A disinfection robot's rear castor hangs on a sprung arm that swings up past a fixed post. One piece on top of that post must hold the spring down and end the arm's stroke. The datum is the centre of the post's top face, z up.

- Post: 10 mm across with a 0.5 mm chamfer, tapped M5, 13 mm deep.
- Arm: 3 mm plate, top face at z = -8.9 at rest, with a slot 11 mm wide and 14 mm long round the post. It turns about a level axis 58 mm to one side, at z = -25.9, and must stop at 7.5°.
- Spring: 18.2 mm inside, 21 mm outside, standing on the arm. Its upper end is held at z = 27.1. It pushes with 25 N at rest and 29 N at the stop.
- The arm can strike the stop with 250 N.
- Dry indoor use, 50 a year.

One turned piece does both jobs. Its foot is the stop and its flange is the spring's seat.

The foot's diameter sets the angle. At 7.5° the arm's top face reaches the post's end level 66.5 mm from the axis, which is 8.5 mm beyond the post's centre. A 17 mm foot has its edge just there. It also overlaps the 11 mm slot by 3 mm on each side, so the arm cannot slip past, and it leaves the spring 0.6 mm of play all round.

The flange is 24 mm across and 2 mm thick, and its underside lies at 27.1 mm. That makes the piece 29.1 mm long. An M5 x 40 screw through its 5.5 mm hole reaches 10.9 mm into the post.

A 250 N blow at the foot's edge tips the piece with 250 × 13 = 3,300 N·mm about the seat's far side. A screw tightened to 2 kN resists with 9,000. Aluminium 6061 bar is strong enough and turns quickly.

CAD program (build123d, mm):

```python
"""Spring guide. The spring bears under its flange, and the arm's stroke ends at its foot."""

import math
from build123d import *

CLEAR = {3: 3.4, 4: 4.5, 5: 5.5, 6: 6.6}  # clearance holes
SHEET = 3
CASTOR_H = 70  # total height, floor to plate top
PIVOT_X = 120
PIVOT_Z = 56
SWING = 7.5  # degrees: 16 mm at the castor, which keeps the drive wheels down at the foot of a 1 in 12 ramp
SPRING_X = 62
SPRING_L = 36
SPRING_PILOT, SPRING_FLANGE = 17, (24, 2)


def side_view(*points, radii=(), plane=Plane.XZ):
    """A closed outline in an upright plane; radii: (index of a corner, radius)."""
    with BuildSketch(plane) as view:
        with BuildLine():
            Polyline(*points, close=True)
        make_face()
        for k, r in radii:
            fillet(view.vertices().sort_by_distance((*points[k], 0))[0], r)
    return view.sketch


SWING_TOP = CASTOR_H + SHEET
BUMP_Z = round(PIVOT_Z + (SWING_TOP - PIVOT_Z) / math.cos(math.radians(SWING)) + (PIVOT_X - SPRING_X + SPRING_PILOT / 2) * math.tan(math.radians(SWING)), 1)  # the arm's upper stop
SPRING_GUIDE_L = SWING_TOP + SPRING_L + SPRING_FLANGE[1] - BUMP_Z

(flange, t), pilot, top = SPRING_FLANGE, SPRING_PILOT / 2, SPRING_GUIDE_L
with BuildPart() as guide:
    revolve(side_view((0, 0), (pilot, 0), (pilot, top - t), (flange / 2, top - t), (flange / 2, top), (0, top)), Axis.Z)
    Hole(CLEAR[5] / 2)

result = guide.part
```
